A charging strip on the left of a mower's nose needs a cover that holds it down and leaves its outer edge bare for the dock's contact, which presses inward with up to 10 N. Measure x from the mower's centre plane, y forward from the rear fixing hole, and heights from the flat shelf below. The strip is 1.21 mm thick, spans x 40.5 to about 64 and y −18 to 44, and has 3.4 mm holes at (46, 0) and (44.5, 28). The ASA shelf is 2.5 mm thick, with 3.8 mm holes under these. Its pocket runs from x 37.7 out to the open flank, and from y −36.3 out to the nose's open front. The shelf ends there at about y 48, and at the flank 10 to 14 mm inside the strip's outer edge, so strip and cover overhang it. Rain, sun; 3,000 a year.

The strip has to be trapped for good, so the cover is ASA like the shelf and is welded to it. Two 3.2 mm pegs pass through the strip's holes and the shelf, and stand 2 mm out of its inner face, where they are melted in. Pegs that ended flush would have nothing to spare for the 0.3 mm gap round them in the shelf's holes, which alone takes 1 mm of peg. The other 1 mm leaves a low head, about 5 mm across and 0.4 mm high. They also take the contact's push: 10 N over two pegs is about 0.6 MPa in shear. If the melt fills the gap only at the shelf's inner face, they bend too: 5 N on each, 3.1 mm above the weld, gives about 5 MPa, far below the 40 MPa or so that ASA bears.

The underside has a recess 0.05 mm deeper than the strip, with 0.15 mm of play round it, so the cover's border rests on the shelf. The recess is open toward the flank, and the cover stops just short of the strip's edge, which stays proud for the contact. The cover is 4.5 mm thick, which leaves 3.2 mm over the strip. Its upper edges are rounded by 1.5 mm, and above the strip's level the flanks lean 3° to leave the mould; the lowest 1.2 mm is upright.

The model, in CadQuery:

```python
"""Left wing: the cover that lies on the charging strip. Its pegs are welded into the shelf.

The shelf's top is z = 0. Here y runs rearward, and the rear fixing hole is at y = -446.
"""

import math
import cadquery as cq

COVER = 2.5  # thickness of the shelf that the pegs pass through
WING = ((38, -432, 2), (38, -499, 3), (57, -498, 6), (63, -484, 20), (64, -418, 3), (52, -410, 3))
WING_THICK = 4.5
STRIP = ((40.5, -436, 2), (40.5, -484, 2), (63, -490, 2), (65, -428, 2))
STRIP_THICK = 1.21
WING_PEGS = ((46, -446), (44.5, -474))
PEG_SPARE = 2  # the pegs stand so far out of the shelf, to be melted into the gap round them and a low head
SMALL_CLEAR = 3.4


def outline(points, z0=0):
    """A closed wire at z0 from corners (x, y, radius)."""
    corners, ends = [cq.Vector(x, y) for x, y, _ in points], []
    for i, corner in enumerate(corners):
        before, after = corners[i - 1] - corner, corners[(i + 1) % len(corners)] - corner
        back = points[i][2] / math.tan(before.getAngle(after) / 2)
        ends.append((corner + before.normalized() * back, corner + after.normalized() * back))
    wire = cq.Workplane("XY", origin=(0, 0, z0)).moveTo(ends[0][1].x, ends[0][1].y)
    for start, end in ends[1:] + ends[:1]:
        wire = wire.lineTo(start.x, start.y).tangentArcPoint((end.x, end.y), relative=False)
    return wire.close()


wing = outline(WING, STRIP_THICK).extrude(WING_THICK - STRIP_THICK, taper=3)
wing = wing.faces(">Z").edges().fillet(1.5)
wing = wing.union(outline(WING).extrude(STRIP_THICK))
wing = wing.cut(outline(STRIP).offset2D(0.15, "intersection").extrude(STRIP_THICK + 0.05))

pegs = (
    cq.Workplane("XY", origin=(0, 0, -COVER - PEG_SPARE))
    .pushPoints(WING_PEGS)
    .circle((SMALL_CLEAR - 0.2) / 2)
    .extrude(COVER + PEG_SPARE + 2)
)

result = wing.union(pegs)
```
